Closes an instrument's top-hinged front door from behind and latches it. Positions are (x,z) from door centre and bench; depths run rearwards from the door shell's rim. Needed: 1,200 yearly.

- Shell opening: x ±167.5, z 16.5–182.5. Bosses end at depth −2.5, for 2.9 mm screws at (-150,30) (0,30) (150,30) (0,168) (156,65) (156,110) (-159.5,100) (119,56).
- Hinge leaves in front: screws at x ±116 and ±144, z 157 and 172. Arms 8 mm wide pass at x ±130, above z 158.
- Window: x −149.5 to 138, z 64–145.
- Latch bolt: opening x 143.55–152, z 58–69.7, rear face at depth 21; releases 3 mm leftwards.
- Sliding 7.4 mm kicker pin at (131,56); it pushes against a sheet-metal post whose front is at depth 9. The hook passes through the post's slot, x 140.5–149, z 56–69.5.
- Switch at (147,82), pressed to depth 7.
- Magnet 10 × 5 at (147,133).
- Stops: side panels at x ±165, depth 3; tray fronts at depth 3, x −86.5, 45.5, 133.5, z 27–37.
- Latch load: 18 N lasting, 80 N when pulled.

So many seats on one plate call for a moulding. PC-ABS V0 at 2.5 mm fills the depth between the bosses and the rim, so the liner lies flush.

The hook is moulded on. It is 4 mm thick and 7.6 mm high at its root. Its barb stands 0.6 mm behind the bolt and overlaps it by 2 mm; the 3 mm release clears it by about 1 mm. Its sloped back pushes the bolt aside when the door is slammed. At the barb the section is 3.9 × 5.3 mm, and 80 N acting 3.2 mm off centre gives about 22 MPa. The lasting 18 N gives under 6 MPa.

A window 3.7 mm wide beside the hook lets the mould's core form the barb without a slide. Ribs 6 mm deep carry the pull to the nearby screws and stiffen the narrow stiles.

A tube guides the kicker pin, a cross-shaped peg presses the switch, and short ribs meet the side panels and stand 0.5 mm off the trays.

The part in CadQuery (millimetres):

```python
"""Door liner. Closes the door from behind and carries the hook.
x and z count from the door's centre and the bench; y runs rearwards, and the door shell's rim (depth 0) lies at y = -205."""

import cadquery as cq

WIDTH = 345
SIDE = WIDTH / 2
PLINTH, SHOULDER = 14, 185                  # lower and upper edge of door and side panels
WALL = 2.5
RIB = 1.4
DRAFT = 0.7
SHUT_OFF = 3
BOSS_D = 6.4
PANEL_FRONT = -202
GATE_POCKET = (22, 0.8)
FRONT_MAGNET = (10, 5)
DOOR_BACK = -205
PANE_Z = (54, 145)
WINDOW_X = (-149.5, 138)
WINDOW_Z = (64, PANE_Z[1])
LINER_Y, LINER_SEAT = DOOR_BACK - WALL, DOOR_BACK - 0.5  # the liner's front face, and the seats of its screws
HINGE_X = 130
HINGE_Z = 178
HINGE_W = 8
LEAF_HOLES = [(dx, -drop) for dx in (-14, 14) for drop in (6, 21)]
LEAF_SCREWS = [(side * HINGE_X + dx, HINGE_Z + dz) for side in (-1, 1) for dx, dz in LEAF_HOLES]
LINTEL_Z = 150.7                            # a rib under the hinge leaves
LINER_RIBS = [(-165, 38), (-153, 38), (-109.7, LINTEL_Z), (109.7, LINTEL_Z), (150.3, 38), (165, 38)]
LINER_SCREWS = [(-150, 30), (0, 30), (150, 30), (0, 168), (156, 65), (156, 110), (-159.5, 100), (119, 56)]  # the last holds the liner beside hook and kicker
HOOK_X, HOOK_Z, HOOK_BARB = (144, 148), (62, 68), 2.5
HOOK_ROOT, HOOK_WINDOW = (HOOK_Z[0] - 0.8, HOOK_Z[1] + 0.8), 3.7  # the hook's height at the liner, and the width of the window beside it
BOLT_Y = (-191, -184)
CATCH_Y = BOLT_Y[1] + 0.6                   # the barb of the door's hook, behind the bolt
KICKER_AT = (131, 56)
KICKER_D = 7.4
DOOR_SWITCH = (147, 82)
PEG_Y = -198
M3_CLEAR = 3.4
CHASSIS_Y = (-196, 212)
NEST_X = (-86.5, 45.5)
FASCIA_Y = -202
BASIN_X = (114.5, 152.5)
DOOR_SENSOR = (147, 133)


def both(half, centre=0):
    return centre - half, centre + half


def mid(span):
    return (span[0] + span[1]) / 2


def inset(span, by):
    return span[0] + by, span[1] - by


def across(x, y, z):
    """A workplane across y at its first limit, centred on x and z and facing the second limit."""
    return cq.Workplane(cq.Plane((x, y[0], z), (1, 0, 0), (0, y[1] - y[0], 0)))


def pad(x, y, z, r=0, draft=0):
    """A block between limits, extruded from the first limit of y to the second, with corner radius r; with draft it narrows towards the end."""
    size = abs(x[1] - x[0]), abs(z[1] - z[0])
    plan = across(mid(x), y, mid(z))
    if r:
        plan = plan.placeSketch(cq.Sketch().rect(*size).vertices().fillet(r))
    else:
        plan = plan.rect(*size)
    return plan.extrude(abs(y[1] - y[0]), taper=draft)


def post(centre, d, y, draft=0):
    """A round post along y; its centre is given in x and z."""
    return across(centre[0], y, centre[1]).circle(d / 2).extrude(abs(y[1] - y[0]), taper=draft)


face, catch = LINER_Y, CATCH_Y
sheet = (face, DOOR_BACK)
liner = pad(both(SIDE - 2 * WALL - 0.3), sheet, (PLINTH + WALL + GATE_POCKET[1], SHOULDER - WALL - 0.3), r=2)  # its gate's stub stands free below
liner = liner.cut(pad(WINDOW_X, sheet, WINDOW_Z, r=4))
liner = liner.cut(pad((HOOK_X[0] - HOOK_WINDOW, HOOK_X[0]), sheet, HOOK_ROOT))
for side in (-1, 1):
    liner = liner.cut(pad(both(HINGE_W / 2 + 0.5, side * HINGE_X), sheet, (HINGE_Z - 20, SHOULDER + 3), r=2.5))
liner = (
    liner.copyWorkplane(cq.Workplane("XZ", origin=(0, DOOR_BACK, 0)))
    .pushPoints(LEAF_SCREWS + LINER_SCREWS)
    .circle(M3_CLEAR / 2)
    .cutBlind(WALL)
    .pushPoints(LEAF_SCREWS + LINER_SCREWS)
    .circle(BOSS_D / 2)
    .cutBlind(DOOR_BACK - LINER_SEAT)
)

for z in (24, 40):
    liner = liner.union(pad(both(105), (face, face - 4), both(RIB / 2, z), draft=DRAFT))
for x, low in LINER_RIBS:  # stiffen the stiles beside the window, and frame the hinge leaves
    liner = liner.union(pad(both(0.8, x), (face, face - 6), (low, HINGE_Z + 3), draft=DRAFT))
liner = liner.union(pad(both(LINER_RIBS[-1][0]), (face, face - 6), both(0.8, LINTEL_Z), draft=DRAFT))
liner = liner.union(pad((105, LINER_RIBS[-1][0]), (face, face - 6), both(0.8, KICKER_AT[1] - 7), draft=DRAFT))  # takes the pull of the hook to the screws
for x in (*both(2.8, -HINGE_X), *both(2.8, HINGE_X)):  # gussets between the halves of each leaf
    liner = liner.union(pad(both(0.8, x), (face, face - 5), (LINTEL_Z, HINGE_Z - 20.3), draft=DRAFT))

for x in both(HINGE_X):  # a raised frame round each hinge's slot
    depth = (DOOR_BACK, DOOR_BACK + 3.5)
    frame = pad(both(HINGE_W / 2 + 3.5, x), depth, (LINTEL_Z - 3, HINGE_Z), r=2, draft=DRAFT)
    frame = frame.cut(pad(both(HINGE_W / 2 + 1.9, x), depth, (LINTEL_Z - 1.4, SHOULDER), r=1, draft=-DRAFT))
    liner = liner.union(frame)

d, long = FRONT_MAGNET  # its seat
liner = liner.union(post(DOOR_SENSOR, d + 3, (DOOR_BACK, DOOR_BACK + long), DRAFT))
liner = liner.cut(post(DOOR_SENSOR, d + 0.2, (DOOR_BACK + long, DOOR_BACK), 0.5))
liner = liner.union(post(KICKER_AT, KICKER_D + 4, (DOOR_BACK, CHASSIS_Y[0] - 3), DRAFT))  # the kicker's guide
liner = liner.cut(post(KICKER_AT, KICKER_D + 0.45, (CHASSIS_Y[0], face), 0.5))

for u, v in ((3, RIB / 2), (RIB / 2, 3)):  # the peg that presses the door switch
    liner = liner.union(pad(both(u, DOOR_SWITCH[0]), (DOOR_BACK, PEG_Y), both(v, DOOR_SWITCH[1]), draft=DRAFT))
for x in (*NEST_X, mid(BASIN_X)):  # keep the trays home while the door is shut
    liner = liner.union(pad(both(RIB / 2, x), (DOOR_BACK, FASCIA_Y - 0.5), both(5, 32)))
for side in (-1, 1):  # close against the side panels
    liner = liner.union(pad(both(1, side * 165), (DOOR_BACK, PANEL_FRONT), both(5, 34)))

hook = (
    cq.Workplane("XY", origin=(0, 0, HOOK_ROOT[0]))
    .polyline([
        (HOOK_X[0], DOOR_BACK), (HOOK_X[1], DOOR_BACK), (HOOK_X[1] - 0.4, catch + 6), (HOOK_X[0] + 1, catch + 6),
        (HOOK_X[0] - HOOK_BARB, catch + 0.5), (HOOK_X[0] - HOOK_BARB, catch), (HOOK_X[0] - 0.25, catch),
    ])
    .close()
    .extrude(HOOK_ROOT[1] - HOOK_ROOT[0])
    .intersect(pad(inset(HOOK_X, -10), (DOOR_BACK, catch + 6), HOOK_ROOT, draft=SHUT_OFF))
)
liner = liner.union(hook)

result = liner
```
